A locked cabinet door must not be lifted off its line by someone pulling up at the latch side with 100 N. The cabinet has a top lip of 1.5 mm sheet whose lower edge lies 13.5 mm above the centre of four 4.5 mm holes in the door, set 32 mm apart across and 13 mm apart in height; its front face is 4.2 mm behind the door's inner face, and a side lip begins 28 mm to the left of that centre. The part sits on the door's inner face, swings in with it several times a week without scraping the lip bright, and is made 200 times a year.

A block that enters under the lip is enough: in normal use it touches nothing, and when the door is lifted it catches. I mill it from acetal, which slides on the sheet edge without scratching it and takes M4 threads directly, so no nuts are needed.

It is 25 mm high, which puts its top 1 mm below the lip. At 46 mm wide it stays 5 mm from the side lip. The thickness of 12 mm carries it well past the lip, and a 2 mm chamfer round the inner face leads it in. The straight flank still reaches 10 mm from the door, beyond the lip's rear face at 5.7 mm.

When lifted with 100 N, about 40 mm of flat top bears on the 1.5 mm edge, which is under 2 MPa. The four threads go right through, at the door's 32 x 13 mm pattern.

The part in OpenSCAD (millimetres):

```openscad
// Door guide. It enters under the top lip, so that the shut door can't be levered up.

$fn = 96;

GUIDE_PITCH = [32, 13];
GUIDE_W = 46;
GUIDE_H = 25;
GUIDE_T = 12;
GUIDE_R = 3;
GUIDE_RAMP = 2;
eps = 0.01;

// The points of an even pattern about a centre.
function grid(pitch, counts = [2, 2], centre = [0, 0]) = [
    for (i = [0 : counts[0] - 1], j = [0 : counts[1] - 1])
        [centre[0] + (i - (counts[0] - 1) / 2) * pitch[0],
         centre[1] + (j - (counts[1] - 1) / 2) * pitch[1]]
];

module holes(d, z0, z1, points = [[0, 0]]) {
    for (p = points)
        translate([p[0], p[1], z0 - eps])
            cylinder(d = d, h = z1 - z0 + 2 * eps);
}

// A slab with rounded corners and a chamfer around its top.
module ramped_slab(width, height, radius, thickness, ramp) {
    hull()
        for (p = grid([width - 2 * radius, height - 2 * radius]))
            translate(p) {
                cylinder(r = radius, h = thickness - ramp);
                translate([0, 0, thickness - ramp])
                    cylinder(r1 = radius, r2 = radius - ramp, h = ramp);
            }
}

difference() {
    ramped_slab(GUIDE_W, GUIDE_H, GUIDE_R, GUIDE_T, GUIDE_RAMP);
    holes(4, 0, GUIDE_T, grid(GUIDE_PITCH));
}
```
